This part carries an acid valve on a flat deck, 5,000 a year, amid acid fumes that must reach no metal from below; M6 deck screws stand in two rows 91 mm apart, at 40 to 60 mm pitch along the pipe. Measured from the deck at the valve's centre, the valve body is lowered in from above and stands at 13 mm, its port collars, 38.9 mm across, lie on an axis at 37 mm and reach 37.5 mm to each side, and the actuator's underside is at 67.5 mm and must not be touched. Four M6 screws on a 55 mm square pull up with 580 N each, their tips 2.3 mm above the deck, and 51 mm wide covers hang down front and back to 13.5 mm, inner faces 34.5 mm from centre with a 2.5 mm middle rib, and need backing against a gripping hand.

PVDF stands the fumes and is stiff enough for a foot, and one injection moulding, parted at the underside, makes foot and side walls together. Four slots, 8 × 19 mm, accept M6 screws at 38 to 64 mm pitch. The side walls, 3.1 mm thick at the foot and thinner upwards with draft, end at 67 mm, half a millimetre under the actuator, so they take none of the clamp load. Their saddles have a 19.7 mm radius and open upwards, so the body drops in.

Each screw gets a heat-set insert, 8 mm across and 9.5 mm long. The pull shears the plastic round it at 580 / (π × 8 × 9.5) = 2.4 MPa. The bosses are blind, with a 1.2 mm sole that covers the metal. The rest of the underside is cored to a 3.3 mm deck on 2.5 mm ribs, which keeps walls even. Two kerbs each at front and back, 3 mm high, back the hanging covers and leave a gap for the middle rib.

The part in FreeCAD (millimetres):

```python
"""Base."""

import math
import FreeCAD as App
import Part
from FreeCAD import Vector

DRAFT, CORE_DRAFT = 0.5, 0.7
WALL = 3.3
DECK = 4
RIB = 2.5
WIDTH, CORNER_R = 72, 8
FOOT_H, PORT_Z, CYLINDER_Z = 13, 37, 67.5
CHEEK_X = 29.3
TIE_PITCH = 55
TIE_HOLE_R = 3.4
CAGE_GAP = 0.5  # cheeks and aprons end clear, so the whole tie load clamps the body
FLANGE_L, FLANGE_W, FLANGE_PITCH = 87, 18, 91  # the rear flange mirrors the front one
SLOT_L, SLOT_W, SLOT_PITCH = 19, 8, 51
INSERT_R, INSERT_L, SOLE, RIB_PITCH = 4, 9.5, 1.2, 17  # blind holes leave no metal bare underneath
KERB_L, KERB_H, KERB_PITCH = 17, 3, (22, 66)
COLLAR_R = 19.5
UP = Vector(0, 0, 1)


def grid(dx, dy, z=0):
    """Four points around the z axis."""
    return [Vector(x, y, z) for x in (-dx / 2, dx / 2) for y in (-dy / 2, dy / 2)]


TIES = grid(TIE_PITCH, TIE_PITCH)


def lean(height, draft=CORE_DRAFT):
    """How far a wall leans over a height."""
    return height * math.tan(math.radians(draft))


def wire(curves):
    """A wire through curves given in order."""
    return Part.Wire([curve.toShape() for curve in curves])


def bar(width, length, height, draft, turn=0):
    """A bar along y, turned about z; its long sides lean outwards as they rise."""
    x, y = width / 2, length / 2
    top = x + lean(height, draft)
    section = Part.makePolygon([Vector(-x, -y, 0), Vector(x, -y, 0), Vector(top, -y, height),
                                Vector(-top, -y, height), Vector(-x, -y, 0)])
    return Part.Face(section).extrude(Vector(0, length, 0)).rotated(Vector(), UP, turn)


def block(length, width, height, draft):
    """A rectangular block whose four sides lean inwards as they rise."""
    return bar(length, 2 * width, height, -draft).common(bar(width, 2 * length, height, -draft, 90))


def slot(length, width, height, draft):
    """A slot along x whose walls lean outwards as they rise."""
    x = (length - width) / 2
    wires = []
    for z in (0, height):
        r = width / 2 + lean(z, draft)
        wires.append(wire([
            Part.LineSegment(Vector(-x, -r, z), Vector(x, -r, z)),
            Part.Arc(Vector(x, -r, z), Vector(x + r, 0, z), Vector(x, r, z)),
            Part.LineSegment(Vector(x, r, z), Vector(-x, r, z)),
            Part.Arc(Vector(-x, r, z), Vector(-x - r, 0, z), Vector(-x, -r, z)),
        ]))
    return Part.makeLoft(wires, True, True)


def rounded_square(size, radius, height, draft):
    """A square block with rounded corners whose walls lean outwards as they rise."""
    c = size / 2 - radius
    wires = []
    for z in (0, height):
        r = radius + lean(z, draft)
        x, m = c + r, c + r * math.sqrt(0.5)
        curves = []
        for u, v in ((1, 0), (0, 1), (-1, 0), (0, -1)):
            start, end, middle, corner_end = [Vector(a * u - b * v, a * v + b * u, z)
                                              for a, b in ((x, -c), (x, c), (m, m), (c, x))]
            curves += [Part.LineSegment(start, end), Part.Arc(end, middle, corner_end)]
        wires.append(wire(curves))
    return Part.makeLoft(wires, True, True)


def plan(z):
    """The foot's outline at a height, with 1.5 mm fillets beside the flanges."""
    inset = lean(z, DRAFT)
    x, r, blend = WIDTH / 2 - inset, FLANGE_W / 2 - inset, 1.5 + inset
    cx, cy = (FLANGE_L - FLANGE_W) / 2, FLANGE_PITCH / 2
    reach = FLANGE_W / 2 + 1.5
    fx = WIDTH / 2 + 1.5
    fy = cy - math.sqrt(reach ** 2 - (fx - cx) ** 2)
    ux, uy = (fx - cx) / reach, (fy - cy) / reach
    tx, ty = cx + r * ux, cy + r * uy
    size = math.hypot(1 + ux, uy)
    mx, my = fx - blend * (1 + ux) / size, fy - blend * uy / size
    curves = []
    for s in (1, -1):
        def p(a, b):
            return Vector(s * a, s * b, z)
        curves += [
            Part.Arc(p(cx, -cy - r), p(cx + r, -cy), p(tx, -ty)),
            Part.Arc(p(tx, -ty), p(mx, -my), p(x, -fy)),
            Part.LineSegment(p(x, -fy), p(x, fy)),
            Part.Arc(p(x, fy), p(mx, my), p(tx, ty)),
            Part.Arc(p(tx, ty), p(cx + r, cy), p(cx, cy + r)),
            Part.LineSegment(p(cx, cy + r), p(-cx, cy + r)),
        ]
    return wire(curves)


foot = Part.makeLoft([plan(0), plan(FOOT_H)], True, True)
foot = foot.makeFillet(1, [e for e in foot.Edges if e.CenterOfMass.z > FOOT_H - 0.01])

# Cheeks, with a saddle for each port
cheek_h = CYLINDER_Z - CAGE_GAP
cheeks = rounded_square(WIDTH, CORNER_R, cheek_h, -DRAFT)
cheeks = cheeks.cut(rounded_square(WIDTH - 2 * WALL, CORNER_R - WALL, cheek_h, DRAFT))
cheeks = cheeks.cut(bar(2 * CHEEK_X, 2 * WIDTH, cheek_h, DRAFT))
saddle = COLLAR_R + 0.2
left, right = Vector(-WIDTH, -saddle, PORT_Z), Vector(-WIDTH, saddle, PORT_Z)
top_left = Vector(-WIDTH, -saddle - lean(40), PORT_Z + 40)
top_right = Vector(-WIDTH, saddle + lean(40), PORT_Z + 40)
port = wire([
    Part.Arc(left, Vector(-WIDTH, 0, PORT_Z - saddle), right),
    Part.LineSegment(right, top_right),
    Part.LineSegment(top_right, top_left),
    Part.LineSegment(top_left, left),
])
cheeks = cheeks.cut(Part.Face(port).extrude(Vector(2 * WIDTH, 0, 0)))
base = foot.fuse(cheeks).removeSplitter()

# Kerbs that back the aprons' lower edges
kerb = block(KERB_L, RIB, KERB_H, 3)
base = base.fuse([kerb.translated(p) for p in grid(*KERB_PITCH, FOOT_H)]).removeSplitter()

# Slots for M6 mounting screws
screw_slot = slot(SLOT_L, SLOT_W, FOOT_H, 1)
base = base.cut([screw_slot.translated(p) for p in grid(SLOT_PITCH, FLANGE_PITCH)])

# Ribbed underside, and blind bosses for the inserts
depth = FOOT_H - WALL
pad_l, pad_w = SLOT_L + WALL, SLOT_W + 2 * RIB + DECK
pad_pitch = FLANGE_PITCH + DECK
metal = []
for p in grid(SLOT_PITCH, pad_pitch):
    metal.append(bar(pad_l, pad_w, depth, 1).translated(p))
    metal.append(bar(pad_w, pad_l, depth, 1, 90).translated(p))
# The pads' inner corners round off as they rise
corner_x, corner_y = (SLOT_PITCH - pad_l) / 2, (pad_pitch - pad_w) / 2
for x, y, turn in ((-corner_x, -corner_y, 0), (corner_x, -corner_y, 90),
                   (corner_x, corner_y, 180), (-corner_x, corner_y, 270)):
    corner = Part.makeCone(0, lean(depth, 1), depth, Vector(), UP, 90)
    metal.append(corner.rotated(Vector(), UP, turn).translated(Vector(x, y, 0)))
for p in TIES:
    metal.append(Part.makeCone(2 * INSERT_R, 2 * INSERT_R + lean(depth, 1), depth, p))
for i in (-1.5, -0.5, 0.5, 1.5):
    metal.append(bar(RIB, 2 * FLANGE_PITCH, depth, 1).translated(Vector(i * RIB_PITCH, 0, 0)))
    metal.append(bar(RIB, WIDTH, depth, 1, 90).translated(Vector(0, i * RIB_PITCH, 0)))
pockets = block(WIDTH - 2 * RIB, FLANGE_PITCH + FLANGE_W - 2 * RIB, depth, 1).cut(metal)
flange_ends = slot(FLANGE_L - 2 * RIB, FLANGE_W - 2 * RIB, depth, -1)
flange_ends = flange_ends.cut(bar(SLOT_PITCH + pad_l, 2 * FLANGE_W, depth, 1))
base = base.cut([pockets] + [flange_ends.translated(Vector(0, y, 0))
                             for y in (-FLANGE_PITCH / 2, FLANGE_PITCH / 2)])

seat, wedge = FOOT_H - INSERT_L, lean(INSERT_L, DRAFT) / 2
sockets = []
for p in TIES:
    sockets.append(Part.makeCone(TIE_HOLE_R, TIE_HOLE_R + 0.1, seat - SOLE, p + Vector(0, 0, SOLE)))
    sockets.append(Part.makeCone(INSERT_R - wedge, INSERT_R + wedge, INSERT_L, p + Vector(0, 0, seat)))
base = base.cut(sockets).removeSplitter()

result = base
Part.show(result)
```
